Needed 300 times a year, this part guides the sliding jaw of a wire clamp and holds the link from which the jaw's cam hangs. With x from the clamp's middle, y from the wire and z from the plate below, the jaw is 21.94 mm wide and 14.75 mm high, and its raised front, 18.5 mm wide, comes back to y -18 mm; the cam's rim reaches y -38 mm, the fixed jaw's teeth stand at y 1 mm, and the link, 15.96 mm wide, ends at y -34.5 mm between z 15 and 28 mm, with M4 threads at x ±4, z 21 mm. The riser below has M4 threads at (±15, -26) and (±15, -15) and 3 mm dowels, 4.5 mm proud, at (±15, -32); at worst the cam pulls the link away from the wire with 4,000 N at z 8.4 mm.

Guide and link seat are milled in one block of C45, 40 x 30 x 28 mm, and nickel plated. Its back stays 2.5 mm clear of the cam.

A tunnel, 22 x 15 mm, guides the jaw over 30 mm with 0.06 mm of side play. Its roof is needed because the wire is gripped above the cam's push, which tips the jaw's front upward. A notch 19.5 mm wide lets the raised front through and ends 1 mm behind its last position. The link's screw heads are therefore sunk into the notch's wall.

The link stands in a groove 1 mm deep, which keeps it from turning. The pull acts below its screws and levers it about the top edge, so each screw takes 4,000 × 19.6 / 7 / 2 = 5,600 N. They must be of class 10.9, with a proof load of 7,290 N in M4; class 8.8, with 5,100 N, would stretch.

Two reamed holes pass the pull to the dowels, 2,000 N each, or 2,000 / (3 × 3.9) = 171 MPa on the holes' sides. Four sunk M4 screws hold the block down.

CAD program (CadQuery, mm):

```python
"""Clamp body. Both jaw guides, and the bridge between them that carries the link."""

import cadquery as cq

CLEAR = {3: 3.4, 4: 4.5, 5: 5.5, 6: 6.6, 8: 9}  # ISO 273 medium
SINK = {4: 8, 5: 10}  # counterbores for ISO 4762
EDGE, MOUTH = 0.3, 0.5  # broken edges; chamfers at the mouths of the body screws' recesses
BODY_L, BODY_Y, BODY_H = 40, (-35.5, -5.5), 28
TUNNEL_W, TUNNEL_H, NOTCH_W, NOTCH_Y = 22, 15, 19.5, -19
LINK_W = 16
LINK_GROOVE = 1
LINK_SCREW_PITCH, LINK_SCREW_H, LINK_SINK = 8, 21, 4.5  # their heads share a recess in the notch
BODY_SCREWS, BODY_SINK = [(x, y) for x in (-15, 15) for y in (-26, -15)], 11
BODY_DOWELS = [(-15, -32), (15, -32)]
CLAMP_DOWEL = (3, 12)
DOWEL_SEAT = 5
LINK_ROOT = BODY_Y[0] + LINK_GROOVE


def both(size):
    return -size / 2, size / 2


def block(x, y, z):
    """A box between two values on each axis."""
    return cq.Workplane("XY", origin=(x[0], y[0], z[0])).box(
        x[1] - x[0], y[1] - y[0], z[1] - z[0], centered=False
    )


def pilot_drill(d):
    return round(d - 0.2, 1)


def reamed(d, depth):
    """A blind dowel hole: the pilot drill goes 1 deeper than the reamer."""
    r, pilot = d / 2, pilot_drill(d)
    return (
        cq.Workplane("XZ")
        .polyline([
            (0, 0),
            (r + EDGE, 0),
            (r, EDGE),
            (r, depth),
            (pilot / 2, depth),
            (pilot / 2, depth + 1),
            (0, depth + 1 + 0.3 * pilot),
        ])
        .close()
        .revolve(360, (0, 0, 0), (0, 1, 0))
    )


body = (
    block(both(BODY_L), BODY_Y, (0, BODY_H))
    .faces(">Z").edges().chamfer(EDGE)
    .cut(block(both(TUNNEL_W), BODY_Y, (0, TUNNEL_H)))
    .cut(block(both(NOTCH_W), (NOTCH_Y, BODY_Y[1]), (0, BODY_H)))
    .cut(block(both(LINK_W), (BODY_Y[0], LINK_ROOT), (0, BODY_H)))
)

body = (
    body.copyWorkplane(cq.Workplane("XY", origin=(0, 0, BODY_H)))
    .pushPoints(BODY_SCREWS)
    .cskHole(SINK[4], SINK[4] + 2 * MOUTH, 90, BODY_SINK)
    .pushPoints(BODY_SCREWS)
    .hole(CLEAR[4], BODY_H)
)

body = (
    body.copyWorkplane(cq.Workplane("XZ", origin=(0, NOTCH_Y, LINK_SCREW_H)))
    .slot2D(LINK_SCREW_PITCH + SINK[4], SINK[4])
    .cutBlind(LINK_SINK)
    .pushPoints([(x, 0) for x in both(LINK_SCREW_PITCH)])
    .circle(CLEAR[4] / 2)
    .cutBlind(NOTCH_Y - LINK_ROOT)
)

for x, y in BODY_DOWELS:
    body = body.cut(reamed(CLAMP_DOWEL[0], DOWEL_SEAT).translate((x, y, 0)))

result = body
```
